The frame holds a hand-turned burette pump together. Zero is the middle of the cam's axis; x runs right.

- Base: four 5 mm steel spacers end 30.1 mm below the axis, at x = ±9 and 11.5 mm before and behind, each with an M3 screw.
- Rods: two, 6 mm square, slide vertically at x = ±9 and mustn't twist. Each carries a 12 mm piston below the base, whose 7.5 mm neck rises into it, to 27.5 mm below the axis. The cam, 54.4 mm across, is lowered in with them.
- Left bearing: a 14 mm clutch cup from x = -12.1 to -24.1, then a bush with its flange at -26.1.
- Right bearing: a bush for a 15 mm seat, x = 12.5 to 16.9.
- Gear pins: 2 mm, held up to x = 17; one 21.0 mm behind and 20.35 mm above the axis, one 25.2 and 28.3 mm.
- Housing: 2.9 mm screws at x = ±20.2, 15 mm up a plane leaning back 28°, between posts 3.5 mm apart.

Piston thrust reaches 85 N, clutch torque 0.3 N·m. It stays dry, at 15 to 40 °C. Yearly need: 4,000.

Bearings, rod guides and gear pins must keep their places relative to each other, so one moulding carries them all. Glass-filled PPS is stiff and holds its size. The bearing seats are reamed and the pin holes drilled after moulding.

Two cheeks rise from a 2.5 mm base plate, whose top clears the cam by 0.4 mm. The space between them is open above, so cam and rods can be lowered in, and it widens upward by 0.6° a side for the mould's core. At the base the cheeks stand 24.2 mm apart, 0.1 mm outside the rods. Ribs, there 6.1 mm apart, guide each rod in front and behind, so it can't twist. A piston's neck is wider than that gap and rises 0.1 mm above the plate, so the 12.7 mm holes for the pistons run on 1.8 mm up into ribs and cheeks.

The left seat is 13.97 mm, 0.03 mm tight on the clutch's cup, in a boss with at least 2.6 mm of wall. The right cheek reaches up and back to the gear pins. Their bosses have only 1.3 mm of wall, which a press fit could split, so the holes are 2.03 mm and the pins are bonded.

Slotted ears 3.5 mm thick fit between the housing's posts.

CAD program (build123d, mm):

```python
"""Pump frame. The origin is the middle of the cam's axis; x runs right, y back and z up. With stock it is the moulding: small bearing seats, no pin holes."""

from math import radians, sqrt, tan
from build123d import *

DRAFT = 0.6
PLAY = 0.2
CUT = Mode.SUBTRACT
JACKET_Z = (6.8, 49)
NECK_FLOOR = 1.4
BLOCK_D = 38
PUMP_X = 9
SIDES = (-1, 1)
PUMPS, INLETS, PORTS, OUTLETS = ([(k * x, y) for k in SIDES] for x, y in ((PUMP_X, 0), (4, 1.8), (6.8, 3), (9.5, -2.7)))
ANCHOR_Y = 11.5
PUMP_SCREWS = [(k * PUMP_X, j * ANCHOR_Y) for k in SIDES for j in SIDES]
PISTON_HOLE = 12.7
PISTON_ROOM = 1.8
ROD_W = 6
BACKSTOP_D = 14
RIGHT_BUSH_D = 15
AXIS_Z, BASE_H, CHEEK_X, CHEEK_W, BOSS_ENDS, EAR_W = 80.5, 2.5, 12.1, 2.7, (26.1, 16.9), 3.5
BASE_Z, FRAME_SEATS = JACKET_Z[1] + NECK_FLOOR, (BACKSTOP_D - 0.03, RIGHT_BUSH_D)
MODULE = 0.5
GEAR_TEETH = 104
IDLER_TEETH = (13, 24)
ROTOR_TEETH = 12
TRAIN_X = 17.2
TRAIN_Z = -9
AXLE_D = 2
AXLE_SEAT = AXLE_D + 0.03
IDLER_Y = sqrt((MODULE * (GEAR_TEETH + IDLER_TEETH[0]) / 2) ** 2 - TRAIN_Z**2)
ROTOR_Y = IDLER_Y + MODULE * (IDLER_TEETH[1] + ROTOR_TEETH) / 2
TILT = 28
DRUM_SCREWS = [(k * 20.2, 15) for k in SIDES]


def lean(height):
    """How far a drafted wall moves in over its height."""
    return abs(height) * tan(radians(DRAFT))


def turned(*profile, mode=Mode.ADD):
    """A feature revolved about z from (radius, z) corners."""
    add(Solid.revolve(Face(Wire.make_polygon([(r, 0, z) for r, z in profile])), 360, Axis.Z), mode=mode)


def round_(d, z0, z1, draft=0, mode=Mode.ADD):
    """A boss or hole, d across at z0; draft 1 narrows it toward z1, -1 widens it."""
    turned((0, z0), (d / 2, z0), (d / 2 - draft * lean(z1 - z0), z1), (0, z1), mode=mode)


def pad(w, h, z0, z1, draft=0, r=0, mode=Mode.ADD):
    """The same with a rectangle of corner radius r."""
    wide, narrow, more = (z0, z1, 0) if draft >= 0 else (z1, z0, -draft * lean(z1 - z0))
    face = Face.make_rect(w + 2 * more, h + 2 * more, Plane((0, 0, wide), (1, 0, 0), (0, 0, narrow - wide)))
    face = face.fillet_2d(r + more, face.vertices()) if r else face
    way = Vector(0, 0, narrow - wide)
    add(Solid.extrude_taper(face, way, abs(draft) * DRAFT) if draft else Solid.extrude(face, way), mode=mode)


def cheek_gap():
    with BuildPart() as gap:
        pad(2 * CHEEK_X, 200, BASE_Z - AXIS_Z + BASE_H, 80, -1)
    return gap.part


def sloped(y, z):
    return tuple((SLOPE * Pos(0, y, z)).position)[1:]


ACROSS = Plane.YZ.location
SLOPE = Rot(X=90 - TILT)
stock = 0

floor, outside = BASE_Z - AXIS_Z + BASE_H, CHEEK_X + CHEEK_W
with BuildPart() as frame:
    for k, end, seat, horn in zip(SIDES, BOSS_ENDS, FRAME_SEATS, ([(21, -8)], [(ROTOR_Y + 5, TRAIN_Z - 5), (ROTOR_Y + 5, TRAIN_Z + 5), (25, TRAIN_Z + 5)])):
        with BuildSketch(Plane.YZ.offset(k * CHEEK_X)) as cheek:
            Polygon((-10.5, floor), (10.5, floor), (10.5, -4), *[sloped(*p) for p in horn], sloped(20.5, 3), (-10.5, 8), align=None)
            fillet([v for v in cheek.vertices() if v.Y > floor + 1], 3)
        extrude(amount=CHEEK_W, dir=(k, 0, 0))
        with Locations(ACROSS):
            round_(19.5, k * outside, k * end, 1)
            round_(seat - stock, k * end, k * CHEEK_X, stock > 0, CUT)
        with Locations(SLOPE * Pos(Y=DRUM_SCREWS[0][1] - 0.6) * ACROSS):  # ear between the housing's posts
            pad(10.2, EAR_W, k * outside, k * 23.5)
        with BuildSketch(Plane(SLOPE)):
            with Locations((k * (DRUM_SCREWS[1][0] + 3), DRUM_SCREWS[0][1])):
                SlotCenterToCenter(6, 3.2)
        extrude(amount=EAR_W, both=True, mode=CUT)
    add(cheek_gap(), mode=CUT)
    with Locations([Pos(0, *sloped(y, TRAIN_Z)) * ACROSS for y in (IDLER_Y, ROTOR_Y)]):
        round_(4.6, outside, TRAIN_X - PLAY)
        if not stock:
            round_(AXLE_SEAT, 0, TRAIN_X, mode=CUT)
    with Locations([(k * (CHEEK_X - 2.2), j * (ROD_W / 2 + 1.3)) for k in SIDES for j in SIDES]):  # rod guides
        pad(6, 2.5, floor, -8, 1)
    round_(BLOCK_D, floor - BASE_H, floor, 1)
    with Locations(PUMPS):
        round_(PISTON_HOLE, floor - BASE_H, floor + PISTON_ROOM, 1, CUT)
    with Locations(PUMP_SCREWS):
        round_(3.4, floor - BASE_H, floor, mode=CUT)

result = frame.part
```
